A drone's rotor boom has a structural lower half, and this cover closes it from above along a level joint 42 mm wide that swells to round pods of 97 mm, 1,068 mm apart, through 70 mm radii. Motors 70 mm in diameter, leaning 3 degrees sideways, rise through both pods, and controllers reach 17 mm above the joint; from the boom's middle, two 6 mm bushes pass 87 mm forward, 14.5 mm either side of centre, one of 7 mm passes 74 mm aft, and a plug with a 44 x 8 mm flange and a 30 x 10 mm body passes 2 mm aft. The cover is held by four screws from below, in two ribs glued inside it 440 mm fore and aft of the boom's middle. It carries no thrust, only about 5 N of downwash under each rotor, must come off for service, and 200 are needed a year.

Because the cover carries only air load, it can be a thin skin. ASA stands sunlight, and vacuum forming makes the whole length of 1,165 mm in one piece from a cheap tool.

The shell is 21 mm high, which clears the controllers by over 3 mm. Its walls have 2 degrees of draft to leave the tool, and the upper edge has a 13 mm radius so that the sheet doesn't thin at a sharp corner. The formed wall is about 0.7 mm.

Openings are routed after forming. The pod mouths are 78 mm across, so their radius is 4 mm more than the motor's. The lean shifts the motor about 1.5 mm at that height, so over 2 mm stays open all round for cooling air. Bush holes are 1 mm oversize, so the bushes and not the skin locate the boom. The plug's opening is 46 x 12 mm with 3 mm corners, to suit the cutter.

The part in OpenSCAD (millimetres):

```openscad
// Boom upper shell.

$fn = 180;

SIDES = [1, -1];  // right, left
SPLIT = 0.08;
CUTTER_R = 3;  // inside corners of routed openings
PLUG_Y = -54;
POWER_PLUG_WIDE = 10;
PLUG_FLANGE_LONG = 44;
BOOM_Y = -52;
ROTOR_PITCH = 1068;
BOOM_SIZE = 42;
BOOM_R = 13;
BOOM_WALL = 0.72;
BOOM_DRAFT = 2;
POD_D = 97;
POD_BLEND = 70;
POD_MOUTH = 78;
FRONT_BOLT = [14.5, 35];
REAR_BOLT_Y = -126;
FRONT_BUSH_D = 6;
REAR_BUSH_D = 7;

ARC_STEPS = 24;  // along each edge rounding and each pod blend
POD_STEPS = 132;
eps = 0.01;

// Centre of the blend between a pod and the boom's side
BLEND_X = BOOM_SIZE / 2 + POD_BLEND;
BLEND_ANGLE = acos(BLEND_X / (POD_D / 2 + POD_BLEND));
BLEND_Y = ROTOR_PITCH / 2 - BLEND_X * tan(BLEND_ANGLE);

// Points of an arc, without its last one
function arc(x, y, r, from, to, steps) = [
    for (i = [0 : steps - 1])
        let (a = from + (to - from) * i / steps)
            [x + r * cos(a), y + r * sin(a)]
];

// One end of the boom's outline, moved inwards by d
function boom_end(d) = concat(
    arc(BLEND_X, BLEND_Y, POD_BLEND + d, 180, 180 - BLEND_ANGLE, ARC_STEPS),
    arc(0, ROTOR_PITCH / 2, POD_D / 2 - d, -BLEND_ANGLE, 180 + BLEND_ANGLE, POD_STEPS),
    arc(-BLEND_X, BLEND_Y, POD_BLEND + d, BLEND_ANGLE, 0, ARC_STEPS),
    [[d - BOOM_SIZE / 2, BLEND_Y]]
);

function boom_outline(d) = let (end = boom_end(d)) concat(end, -end);

// The drafted side and its rounded top edge, as [distance inwards, z]
function boom_side(inset, base) =
    let (
        r = BOOM_R - inset,
        z = BOOM_SIZE / 2 - BOOM_R,
        d = (r + z * sin(BOOM_DRAFT)) / cos(BOOM_DRAFT)
    )
    concat(
        [[inset + base * tan(BOOM_DRAFT), base]],
        [for (i = [0 : ARC_STEPS])
            let (a = BOOM_DRAFT + (90 - BOOM_DRAFT) * i / ARC_STEPS)
                [inset + d - r * cos(a), z + r * sin(a)]]
    );

// The upper half of a boom with both pods, or the room in it.
module boom_body(inset = 0, base = SPLIT) {
    side = boom_side(inset, base);
    n = len(boom_outline(0));
    top = len(side) - 1;
    polyhedron(
        points = [for (s = side) for (p = boom_outline(s[0])) [p[0], p[1], s[1]]],
        faces = concat(
            [[for (i = [0 : n - 1]) i]],
            [[for (i = [n - 1 : -1 : 0]) top * n + i]],
            [for (k = [0 : top - 1]) for (i = [0 : n - 1])
                let (j = (i + 1) % n)
                    [k * n + i, (k + 1) * n + i, (k + 1) * n + j]],
            [for (k = [0 : top - 1]) for (i = [0 : n - 1])
                let (j = (i + 1) % n)
                    [k * n + i, (k + 1) * n + j, k * n + j]]
        ),
        convexity = 6
    );
}

module opening(x, y, wide, high, radius) {
    translate([x, y])
        offset(r = radius) offset(delta = -radius)
            square([wide, high], center = true);
}

module disc(x, y, d) {
    translate([x, y]) circle(d = d);
}

module boom_openings() {
    for (side = SIDES)
        disc(side * FRONT_BOLT[0], FRONT_BOLT[1] - BOOM_Y, FRONT_BUSH_D + 1);
    for (end = SIDES)
        disc(0, end * ROTOR_PITCH / 2, POD_MOUTH);
    disc(0, REAR_BOLT_Y - BOOM_Y, REAR_BUSH_D + 1);
    opening(0, PLUG_Y - BOOM_Y, POWER_PLUG_WIDE + 2, PLUG_FLANGE_LONG + 2, CUTTER_R);
}

difference() {
    boom_body();
    boom_body(BOOM_WALL, SPLIT - eps);
    linear_extrude(BOOM_SIZE) boom_openings();
}
```
